Needed 600,000 times a year, this pinion takes the drive off a small toy motor with a knurled 2 mm shaft. Measured from the motor's front face, the shaft ends at 9 mm and the mating wheel's teeth lie between 5.5 and 7.5 mm; that wheel has 30 teeth of module 0.5 and 20°, shifted by -0.3, stands 9.92 to 10 mm off the shaft, and must turn at a third of the motor's speed. The motor runs at about 7,000 rpm in grease and stalls at 2.2 mN·m, and after the pinion is on, a housing with a 6.2 mm hole has to pass over it.

A third of the speed against 30 teeth means ten teeth. So few would be weak at the root, so I shift the profile by +0.3, which also matches the wheel's -0.3 at 10 mm centres.

That shift would make the tips 6.3 mm across, too large for the housing's hole. I top them to 6.1, which passes with 0.05 mm a side.

At stall the tooth carries 2.2 / 2.5 = 0.88 N. Over the wheel's 2 mm face, with a form factor of 0.25, that is about 3.5 MPa, little for acetal. Moulded acetal also runs quietly and needs no cutting at this volume.

The pinion is 4 mm long, so it can cover the wheel with 1 mm to spare at each end. Its bore is 1.96 mm, a 0.04 mm press on the knurl, with a lead-in at both mouths so that either end can go on first.

CAD program (CadQuery, mm):

```python
"""Motor pinion. z = 0 is its end toward the motor, 4.5 mm in front of the motor's front face; +z points away from the motor."""

import math
import cadquery as cq

MODULE = 0.5
PINION = 10
SHIFT = 0.3
BACKLASH = 0.1
FACE = 2
MOTOR_PINION_D = 6.1  # topped, so that the housing's 6.2 mm hole passes over it
PINION_PRESS = 0.04
MOTOR_SHAFT = 2


def teeth(count, shift, topped=None):
    """The outline of an involute gear with a tooth on +x; it may be topped to a diameter."""
    pitch, angle = MODULE * count / 2, math.radians(20)
    base = pitch * math.cos(angle)
    tip = topped / 2 if topped else pitch + MODULE * (1 + shift)
    root = pitch - MODULE * (1.25 - shift)
    low = max(base, root + 0.1)
    middle = (low + tip) / 2

    def involute(a):
        return math.tan(a) - a

    def half(r):
        thickness = MODULE * (math.pi / 2 + 2 * shift * math.tan(angle)) - BACKLASH / 2
        return thickness / (2 * pitch) + involute(angle) - involute(math.acos(min(base / r, 1)))

    def spot(r, way, k):
        a = 2 * math.pi * k / count + way * half(r)
        return r * math.cos(a), r * math.sin(a)

    outline = cq.Workplane("XY").moveTo(*spot(root, -1, 0))
    for k in range(count):
        if k:
            outline = outline.lineTo(*spot(root, -1, k))
        outline = (
            outline.lineTo(*spot(low, -1, k))
            .threePointArc(spot(middle, -1, k), spot(tip, -1, k))
            .lineTo(*spot(tip, 1, k))
            .threePointArc(spot(middle, 1, k), spot(low, 1, k))
            .lineTo(*spot(root, 1, k))
        )
    return outline.close()


def bore(d, low, high, lead=0.25):
    """A hole along z with a lead-in at both mouths."""
    r = d / 2
    return (
        cq.Workplane("XZ")
        .polyline([(0, low), (r + lead, low), (r, low + lead), (r, high - lead), (r + lead, high), (0, high)])
        .close()
        .revolve(360, (0, 0), (0, 1))
    )


def make_motor_pinion():
    pinion = teeth(PINION, SHIFT, MOTOR_PINION_D).extrude(2 * FACE)
    return pinion.cut(bore(MOTOR_SHAFT - PINION_PRESS, 0, 2 * FACE))  # pressed on


result = make_motor_pinion()
```
